Each front corner of a robotic mower has a contact that takes 3 A at 21 V from a charging station, outdoors and often wet; the right corner mirrors the left, and 200,000 contacts are needed a year. Measured in mm from the first fixing hole (x rearward, y outward), it lies on a flat plastic shelf with 2.9 mm screws at (0, 0) and (19, 38), and the lead's ring terminal is bolted on with an M3 screw at (6, 18). The station's sprung jaws close on it from above and below between y 24 and 44, where they need at least 7 mm of metal in front of the mower's skin, whose edge there runs from about (-7, 24) to (6, 44).

The two corners are mirror images. A flat plate without bends serves both: it is simply turned over, and one die makes all 200,000.

C260 brass conducts well and stamps cleanly; nickel plating keeps the wet contact face from tarnishing. The sheet is 1.21 mm thick. Current doesn't set that: beside the terminal hole there is still about 39 mm² of metal for 3 A.

The front edge runs obliquely past the skin and stands over 8 mm proud at y 24 and about 17 mm at y 44, so the jaws have their grip. The corners are rounded, up to 8 mm at the front, where people and grass brush past. That alone doesn't blunt the edges of the sheet: stamping leaves them square, with a burr that can cut a hand. So the blanks are tumbled until their edges are rounded by about 0.2 mm on both faces, before they are plated.

All three holes are 3.4 mm, which clears both kinds of screw. Holes and outline are cut in one stroke.

CAD program (FreeCAD, mm):

```python
"""Charging blade, as it lies at the right corner. The first fixing hole, from which the brief measures, is at (-486, 86) here; z = 0 is the face on the shelf."""

import math
import FreeCAD as App
import Part
from FreeCAD import Vector

SMALL = 2.9  # thread-forming screws
CLEAR = {SMALL: 3.4}
BLADE_CONTACT = [(-480, 78, 3), (-509, 78, 8), (-496, 135, 4), (-459, 135, 3), (-459, 121, 3)]
CONTACT_THICK, CONTACT_SCREWS = 1.21, [(-486, 86), (-467, 124)]
TERMINAL = (-480, 104)
EDGE_R = 0.2  # tumbled before plating, so that no burr is left to cut a hand


def rounded(corners):
    """A closed outline through corners (u, v, radius)."""
    points = [Vector(u, v, 0) for u, v, r in corners]
    bends = []
    for k, (p, (u, v, r)) in enumerate(zip(points, corners)):
        a = (p - points[k - 1]).normalize()
        b = (points[(k + 1) % len(points)] - p).normalize()
        back = r * abs(a.cross(b).z) / (1 + a.dot(b))
        inward = (b - a).normalize()
        to_arc = math.hypot(r, back) - r
        bends.append((p - a * back, p + inward * to_arc, p + b * back))
    edges = []
    for (start, middle, end), following in zip(bends, bends[1:] + bends[:1]):
        edges.append(Part.Arc(start, middle, end).toShape())
        edges.append(Part.LineSegment(end, following[0]).toShape())
    return Part.Wire(edges)


blade = Part.Face(rounded(BLADE_CONTACT)).extrude(Vector(0, 0, CONTACT_THICK))
for x, y in CONTACT_SCREWS + [TERMINAL]:
    blade = blade.cut(Part.makeCylinder(CLEAR[SMALL] / 2, CONTACT_THICK + 2, Vector(x, y, -1)))

# all edges of the two flat faces
rims = [e for e in blade.Edges if e.BoundBox.ZLength < CONTACT_THICK / 2]
blade = blade.makeFillet(EDGE_R, rims)

result = blade
Part.show(result)
```
